- Moves a small hand-set slide by 1 mm a turn. Each machine has two, so 600 are needed a year.
- Datum: the face of the first bush, on the side toward the nut.
- The nut is brass, M8 × 1 and 12 mm long. Its near face travels from 0 to 60 mm from the datum in one slide, and from 0 to 50 mm in the other. Behind that face, the hole for the screw is 72 mm deep in the first and goes right through the second.
- On the other side, the screw turns in two bronze bushes with 6.02 mm bores. They measure 31 mm over their flanges.
- A knob follows, with 0.05 mm of end play. It has a 6 mm bore, 10.5 mm deep, and an M4 set screw 5.5 mm from its face.
- Axial load: up to 100 N either way, if someone leans on the machine.
- Turned by hand, indoors, with little oil.

Stainless 304 needs no coating that would wear off in the nut. The M8 × 1 thread is rolled, which leaves smooth flanks, and the journal is turned.

The thread is 70 mm long. With the nut at its far end, 10 of its 12 mm are still engaged, and with the nut close in, the tip stays 2 mm clear of the hole's end.

The journal is 5.97 mm, 0.05 mm under the bushes. The step from the thread down to it is the thrust shoulder: 100 N on about 14 mm² is 7 MPa.

The journal's 41 mm pass the bushes and nearly fill the knob. A flat 0.5 mm deep runs from 33 to 40 mm, and the knob's screw meets it at 36.5 mm. The flat is closed at both ends, so a knob whose screw has loosened a little cannot slide off.

The part in CadQuery (millimetres):

```python
"""Trim screw."""

import cadquery as cq

FLAT = 0.5
LEAD_D = 8
LEAD_JOURNAL = 6
TRIM_THREAD_L, TRIM_JOURNAL_L, TRIM_FLAT = 70, 41, (LEAD_JOURNAL / 2 - FLAT, 33, 40)


def lead_screw_profile(thread, journal):
    d = LEAD_JOURNAL - 0.03
    return [(LEAD_D - 1, -thread), (LEAD_D, 0.5 - thread), (LEAD_D, 0), (d, 0), (d, journal - 0.5), (d - 1, journal)]


profile = lead_screw_profile(TRIM_THREAD_L, TRIM_JOURNAL_L)
screw = (
    cq.Workplane("XZ")
    .polyline([(0, profile[0][1]), *((d / 2, z) for d, z in profile), (0, profile[-1][1])])
    .close()
    .revolve(360, (0, 0, 0), (0, 1, 0))
)

flat_y, flat_z0, flat_z1 = TRIM_FLAT
flat = cq.Workplane("XY", origin=(0, flat_y, flat_z0)).box(
    LEAD_D, LEAD_D - flat_y, flat_z1 - flat_z0, centered=(True, False, False)
)

result = screw.cut(flat)
```
